A hot basket weighing 100 N when full is lifted out of a deep steam steriliser by a bail, which swings up for a gloved hand 110 mm wide and folds down to either side. Its two 4 mm pivots lie opposite each other in a round wall of 328.4 mm inside diameter, under a rim that narrows to 325.2 mm, and each has 6.2 mm between the wall and its inner head; measured from the pivots' axis, the folded bail lies on a stop 6 mm below, the bottles end 15 mm below, and the next basket's hoop comes down to 9 mm above. Make it for 4,000 a year, for saturated steam at 134 °C, and so that it neither rusts nor snags cloth.

Folding inside a round wall sets the shape. Straight legs, 323 mm apart outside to pass the rim, would run into the wall about 30 mm from the pivots. So they bend inward after 18 mm and slant at 45° to a crossbar 115 mm from the axis. The crossbar's corners then lie some 132 mm from the basket's middle, well inside the wall. 

The crossbar has about 122 mm of straight length for the glove, and its flat side, 12 mm wide, bears on the fingers.

The pivot holes lie in the middle of that width. The folded strap therefore rests level on a stop 6 mm below the axis, 9 mm above the bottles and 3 mm under the next basket's hoop. 

It is laser-cut from 3 mm quarter-hard 304, which stands the steam, and takes four bends of 45°. The strap is cut along the rolling direction, so that its bends do not crack. Beside the glove it bends at 50 N x 105 mm / 18 mm³ = 290 MPa, and under the middle of an evenly loaded hand at 50 N x 132.5 mm / 18 mm³ = 370 MPa. Soft 304 yields at about 210 MPa, so in that temper a full basket could bend the bail for good. Quarter-hard 304 yields at 515 MPa or more, about 1.4 times the higher stress; the bail is still to be load-tested. Electropolishing removes the sharp edges.

The model, in CadQuery:

```python
"""Bail. A strap that lies folded inside the rim, about its pivots; its slants are at 45 degrees."""

import math

import cadquery as cq

BASKET_D = 330
BAIL_X = 160
BAIL_W = 12
BAIL_T = 3  # quarter-hard 304, cut along the rolling direction
BAIL_TAIL = 8
BAIL_NECK = 18
BAIL_REACH = 115
RIVET_HOLE = 4.2


def block(offset):
    """The full block within the bail's middle plane, moved outwards by the offset, with its bends rounded."""
    miter = offset * math.tan(math.radians(22.5))
    half = [
        (BAIL_X + offset, -BAIL_TAIL),
        (BAIL_X + offset, BAIL_NECK + miter),
        (BAIL_X - BAIL_REACH + BAIL_NECK + miter, BAIL_REACH + offset),
    ]
    return (
        cq.Workplane("XY")
        .polyline(half + [(-x, y) for x, y in reversed(half)])
        .close()
        .extrude(BAIL_W / 2, both=True)
        .edges("|Z")
        .edges("not <Y")
        .fillet(1.5 * BAIL_T + offset)
    )


# The strap is bent at an inner radius of one thickness
strap = block(BAIL_T / 2).cut(block(-BAIL_T / 2))
rivet_holes = cq.Workplane("YZ").circle(RIVET_HOLE / 2).extrude(BASKET_D, both=True)

result = strap.cut(rivet_holes)
```
